Upper front panel of an indoor robot's base, 100 a year. Datum: on the floor midway between the drive wheels, x forward, z up, in mm.

- A laser scans through a slot just below: nothing may hang under z 222. The laser's head reaches z 233 and x 315.
- The deck's underside is at z 382. A chassis plate just below it ends at x 318 in the middle.
- Side covers: outer faces at y ±244. Their front edges are arcs of radius 390, farthest forward (x 245) at z 200. The seam should be 1.
- The bumper below has its face at x 356 in the middle and x 320 at y ±184, and moves back by 6. It must still meet a wall first when pressed there.
- A bracket will be bonded inside.
- It must take a 100 N push and look finished. Its mould may cost 3,000 euros at most.

A large, thin, curved panel at 100 a year, with little to spend on the mould, points to thermoforming. I use 3 mm ABS, trimmed and painted.

The middle stands at x 345 and the corners at x 310. With the bumper pressed in by 6 mm, that still leaves it about 5 mm ahead in the middle and 4 at the corners. From the corners, slanted cheeks run back to the side covers. Measured fore and aft, their slanted 3 mm wall takes 4.2 mm at the lower edge and 4.9 just under the top roll. The program works this out at each level, so the seam, seen from the side, is an even 1. A fixed 5 mm for the wall would leave 1.8 at the lower edge and 1.1 under the roll.

The face leans back as it rises, on a 1 m radius in the middle and 680 mm at the corners. Every level is a little smaller than the one below it, so the panel lifts off a simple one-piece form. The crowned middle also stiffens it against a push.

The upright corners are rounded to 25 mm, since a sharp one would thin the hot sheet. The top 10 mm rolls inward on a 14 mm radius, which stiffens the upper edge and closes the gap to the deck. The lower edge is trimmed at z 222.

The part in build123d (millimetres):

```python
"""Front cover."""

import functools
import math
from build123d import *

COVER_WALL = 3
COVER_TOP = 382
SIDE_Y = 244
SIDE_HALF, SIDE_WAIST, SIDE_ARC_R = 245, 200, 390  # the side cover's ends are arcs, farthest out at its waist
SLOT_HIGH = 222
SEAM, CREASE_R, LIP_R, LIP_H = 1, 25, 14, 10  # gap between covers, their upright blends, and the roll of their top edges
TRIM = 0.1
FRONT_FORM = (SLOT_HIGH, COVER_TOP - 2 * TRIM, SEAM, 184, SIDE_WAIST, 310, 680, 345, 1000)


def sag(offset, radius):
    return radius - math.sqrt(radius ** 2 - offset ** 2)


def side_edge(z):
    """How far the side cover reaches from the axle at height z."""
    return SIDE_HALF - sag(z - SIDE_WAIST, SIDE_ARC_R)


def end_plan(form, z, lip=0, wall=0):
    """The plan of an end cover at height z, with the nose toward +x: two slanted cheeks and a crowned middle."""
    _, _, gap, y, waist, crease, crease_r, nose, nose_r = form
    rear = Vector(side_edge(z) + gap, SIDE_Y)  # the cheek's rear edge, on the wall's inner face
    corner = Vector(crease - sag(z - waist, crease_r) - 0.8 * lip, y - 0.6 * lip)
    run = corner - rear
    slant = math.atan2(run.X, -run.Y) - math.asin(COVER_WALL / run.length)
    start = rear + Vector(COVER_WALL / math.cos(slant), 0)  # ahead of it by what the slanted wall takes along x
    far = start + (start - corner) * (30 / (SIDE_Y - corner.Y))
    flip = lambda p: Vector(p.X, -p.Y)
    with BuildSketch() as plan:
        with BuildLine():
            Polyline(corner, far, (80, far.Y + 10), (80, -far.Y - 10), flip(far), flip(corner))
            ThreePointArc(flip(corner), (nose - sag(z - waist, nose_r) - lip, 0), corner)
        make_face()
        fillet(plan.vertices().group_by(Axis.X)[-1], CREASE_R)
        if wall:
            offset(amount=-wall, kind=Kind.INTERSECTION)
    return Plane.XY.offset(z) * plan.sketch.face()


@functools.cache
def end_body(form, wall=0):
    """The upright part of an end cover as a solid, less wall."""
    low, high = form[0], form[1] - LIP_H
    with BuildPart() as upright:
        loft([end_plan(form, low + (high - low) * k / 4, 0, wall) for k in range(5)])
    return upright.part


def end_roll(form, wall=0):
    """The roll of its top edge."""
    with BuildPart() as rolled:
        loft([end_plan(form, form[1] - LIP_H + h, sag(h, LIP_R - wall), wall) for h in (0, 3, 6, 8.3, LIP_H)])
    return rolled.part


form = FRONT_FORM
top = end_roll

with BuildPart() as cover:
    for body in (end_body, top):
        with BuildPart():
            add(body(form))
            add(body(form, COVER_WALL), mode=Mode.SUBTRACT)
            with Locations((300, 0, 200)):
                Box(300, 2 * SIDE_Y, 500, mode=Mode.INTERSECT)

result = cover.part
```
